This housing holds the optics that select the wavelength: rigid, dark inside, 1,200 a year, one per reader.

Datum: the grating's axis on the chassis top; x toward the slits, z up. Beams run at z 38.
- Slits: 10 mm discs at x 36, y ±28, each backed from outside by a 10 mm spigot.
- Mirrors: 97.8 mm from the slits. Their mounts, 25 x 24 mm, stand at z 7 on M3 screws at x -56.9, y ±26.9.
- Grating pivot: bush 12 x 12 mm, top at z 7; the chassis has a 16 mm hole below.
- Spring anchor: M3 at x -39, y -18, z 11.
- Outer end face, x 40: filter motor (6 mm pilot) at y -11, z 38, M3 ears ±12.5 along z; actuator (11 mm pilot) at y 18, z 17, M3 ears ±17.5 along y; 4 mm Hall switch at y -23, z 50.
- Filter wheel: 46 mm, on the filter motor's axis.
- Chassis and flat lid: M3 at x -80.5 and 32.5, y ±45.5.

Slits, mirrors and grating must keep their places relative to each other, so one piece carries them all. At 1,200 a year a gravity die casting in A356 gives the deep box and its bosses, and only the working faces are machined. Matt black paint inside soaks up stray light.

The box is 128 x 106 x 65 mm. The filter wheel sets the height: 38 + 23 = 61 mm, which leaves 4 mm under the lid. Inner and outer faces lean together at 2° of draft, so three walls stay about 5 mm thick. The slit end is machined upright and is 6 mm thick at the beams. Slit seats 4 mm deep leave a 2 mm ledge there.

Mirror pads stand 2 mm above the 5 mm floor, so a cutter can face them without touching it. The pivot's pad is cut 0.5 mm lower, so the grating table runs on the bush's end and not on the casting. Corner posts take the screws of chassis and lid.

The model, in FreeCAD:

```python
"""Monochromator box."""

import math
import FreeCAD as App
import Part
from FreeCAD import Vector

HALL = (4, 12)
BOX = (-88, 40, 106, 65)
BOX_WALL = 5
BOX_DRAFT = 2
BOX_STOCK = 1.5
PAD_Z = 7
BEAM = 38
SLIT_FOCUS = 97.8
SLIT_Y = 28
SLIT_SEAT = 4
SLIT_D = 10
MIRROR_T = 5
MOUNT_T = 4
MOUNT_SCREW = 14
JACK_X = 21.5
PAD_FACE = 30
PIVOT = (8, 12, 12)
ARM_H = 4
SPRING_R = 18
ANCHOR_X = -39
ACTUATOR_AT = (18, 17)
ACTUATOR_EARS = 17.5
WHEEL_R = 17
WHEEL_EARS = 12.5
PITCH = {2.5: 0.45, 3: 0.5, 4: 0.7, 5: 0.8, 6: 1}
X = Vector(1, 0, 0)
Z = Vector(0, 0, 1)


def tan(degrees):
    return math.tan(math.radians(degrees))


def ring(radius, count):
    return [(radius * math.cos(k * math.tau / count), radius * math.sin(k * math.tau / count)) for k in range(count)]


def seat(point, out=Z):
    """A place on a face, with the direction pointing out of the face."""
    return Vector(*point), out


def level(points, z, out=Z):
    return [seat((x, y, z), out) for x, y in points]


BOX_POSTS = [(x, s * (BOX[2] / 2 - 7.5)) for x in (BOX[0] + 7.5, BOX[1] - 7.5) for s in (-1, 1)]
SLIT_X, WHEEL_Y = BOX[1] - SLIT_SEAT, WHEEL_R - SLIT_Y
MIRROR_TILT = math.degrees(math.atan2(SLIT_Y, SLIT_FOCUS - SLIT_X)) / 2
MIRRORS = [App.Placement(Vector(SLIT_X - SLIT_FOCUS, s * SLIT_Y, 0), App.Rotation(Z, -s * MIRROR_TILT)) for s in (-1, 1)]
MOUNTS = [m * App.Placement(Vector(-MIRROR_T - MOUNT_T, 0, PAD_Z), App.Rotation()) for m in MIRRORS]
MOUNT_SCREWS, MOUNT_PADS = ([tuple(m.multVec(Vector(x, 0, 0)))[:2] for m in MOUNTS] for x in (MOUNT_SCREW, JACK_X / 2))
WHEEL_INDEX = ring(WHEEL_R, 8)[1]
WHEEL_SWITCH = (WHEEL_Y - WHEEL_INDEX[0], BEAM + WHEEL_INDEX[1])
EAR_SCREWS = [(WHEEL_Y, BEAM + s * WHEEL_EARS) for s in (-1, 1)] + [(ACTUATOR_AT[0] + s * ACTUATOR_EARS, ACTUATOR_AT[1]) for s in (-1, 1)]


def disc(d, z0, z1, points=((0, 0),)):
    return [Part.makeCylinder(d / 2, z1 - z0, Vector(x, y, z0)) for x, y in points]


def boss(d, z0, z1, points, draft=1):
    """Drafted round bosses or core pins, d across at z0 and growing toward z1."""
    h = abs(z1 - z0)
    out = Z if z1 > z0 else -Z
    return [Part.makeCone(d / 2, d / 2 + h * tan(draft), h, Vector(x, y, z0), out) for x, y in points]


def drill(shape, places, d, depth):
    return shape.cut([Part.makeCylinder(d / 2, depth, point, -out) for point, out in places])


def tap(shape, places, d, depth):
    """Blind threads, drilled four pitches deeper."""
    shape = drill(shape, places, d, depth)
    return drill(shape, places, d - PITCH[d], depth + 4 * PITCH[d])


def outline(corners):
    """A closed wire: arcs through the points of each corner, and lines between the corners."""
    edges = []
    for k, points in enumerate(corners):
        for i in range(0, len(points) - 1, 2):
            edges.append(Part.Arc(*points[i:i + 3]).toShape())
        edges.append(Part.makeLine(points[-1], corners[(k + 1) % len(corners)][0]))
    return Part.Wire(edges)


def rounded_rectangle(xs, ys, z, r):
    centres = [(xs[1] - r, ys[1] - r), (xs[0] + r, ys[1] - r), (xs[0] + r, ys[0] + r), (xs[1] - r, ys[0] + r)]
    corners = []
    for k, (x, y) in enumerate(centres):
        angles = [math.radians(90 * k + a) for a in (0, 45, 90)]
        corners.append([Vector(x + r * math.cos(a), y + r * math.sin(a), z) for a in angles])
    return outline(corners)


def prism(xs, ys, z, height, taper, r):
    """A rounded rectangle at z, extruded with draft."""
    d = abs(height) * tan(taper)
    start = rounded_rectangle(xs, ys, z, r)
    end = rounded_rectangle((xs[0] + d, xs[1] - d), (ys[0] + d, ys[1] - d), z + height, r - d)
    return Part.makeLoft([start, end], True, True)


def room(z, inset):
    """The hollow's outline, running round the screw posts with filleted corners."""
    post, r = 4.5 + inset, 4 - inset
    # fillet centres, seen from the post's axis
    reach = 4.5 + 4
    a = math.acos((4 - (7.5 - BOX_WALL)) / reach)
    cx, cy = reach * math.cos(a), reach * math.sin(a)
    half = [
        (cx - r, cy),
        (cx - r * math.cos(a / 2), cy - r * math.sin(a / 2)),
        (post * math.cos(a), post * math.sin(a)),
    ]
    corner = half + [(post * math.sqrt(0.5), post * math.sqrt(0.5))] + [(v, u) for u, v in reversed(half)]
    corners = []
    for k in (0, 2, 3, 1):
        x, y = BOX_POSTS[k]
        i, j = (1 if x < 0 else -1), (1 if y < 0 else -1)
        points = corner if i == j else corner[::-1]
        corners.append([Vector(x + i * u, y + j * v, z) for u, v in points])
    return outline(corners)


def box_hollow():
    """The monochromator's origin is under the grating's axis; its slits are in the +x wall."""
    top = BOX[3] + BOX_STOCK
    hollow = Part.makeLoft([room(top, 0), room(BOX_WALL, (top - BOX_WALL) * tan(BOX_DRAFT))], True, True)
    hollow = hollow.makeFillet(1.5, [e for e in hollow.Edges if e.CenterOfMass.z < BOX_WALL + 0.1])
    hollow = hollow.cut(boss(PAD_FACE - 4, PAD_Z + 1, BOX_WALL, [(0, 0)] + MOUNT_PADS, 10))
    return hollow.cut(boss(9, PAD_Z + ARM_H + 1, BOX_WALL, [(ANCHOR_X, -SPRING_R)], 10))


def box_casting():
    top = BOX[3] + BOX_STOCK
    body = prism((BOX[0], BOX[1] + 3.5), (-BOX[2] / 2, BOX[2] / 2), top, -top - BOX_STOCK, BOX_DRAFT, 7.5)
    return body.cut(box_hollow())


def end(points):
    return [seat((BOX[1], y, z), X) for y, z in points]


part = box_casting()
part = part.common(Part.makeBox(BOX[1] - BOX[0], 2 * BOX[2], BOX[3], Vector(BOX[0], -BOX[2], 0)))
part = part.cut(disc(PAD_FACE, PAD_Z, PAD_Z + 2, MOUNT_PADS))
part = part.cut(disc(PAD_FACE, PAD_Z - 0.5, PAD_Z + 2))  # the table runs on the end of its bush
part = drill(part, level([(ANCHOR_X, -SPRING_R)], PAD_Z + ARM_H + 2), 12, 2)
part = part.cut(disc(PIVOT[1], 0, PAD_Z))
part = part.cut(disc(3, 0, PAD_Z + ARM_H, MOUNT_SCREWS + [(ANCHOR_X, -SPRING_R)]))
part = tap(part, level(BOX_POSTS, 0, -Z) + level(BOX_POSTS, BOX[3]), 3, 7)
part = drill(part, end([(s * SLIT_Y, BEAM) for s in (-1, 1)]), SLIT_D + 0.1, SLIT_SEAT)
part = drill(part, end([(s * SLIT_Y, BEAM) for s in (-1, 1)] + [(WHEEL_Y, BEAM)]), 6.5, 9)
part = drill(part, end([ACTUATOR_AT]), 11.5, 9)
part = drill(part, end(EAR_SCREWS), 3, 9)
part = drill(part, end([WHEEL_SWITCH]), HALL[0] + 0.1, 9)

result = part.removeSplitter()
Part.show(result)
```
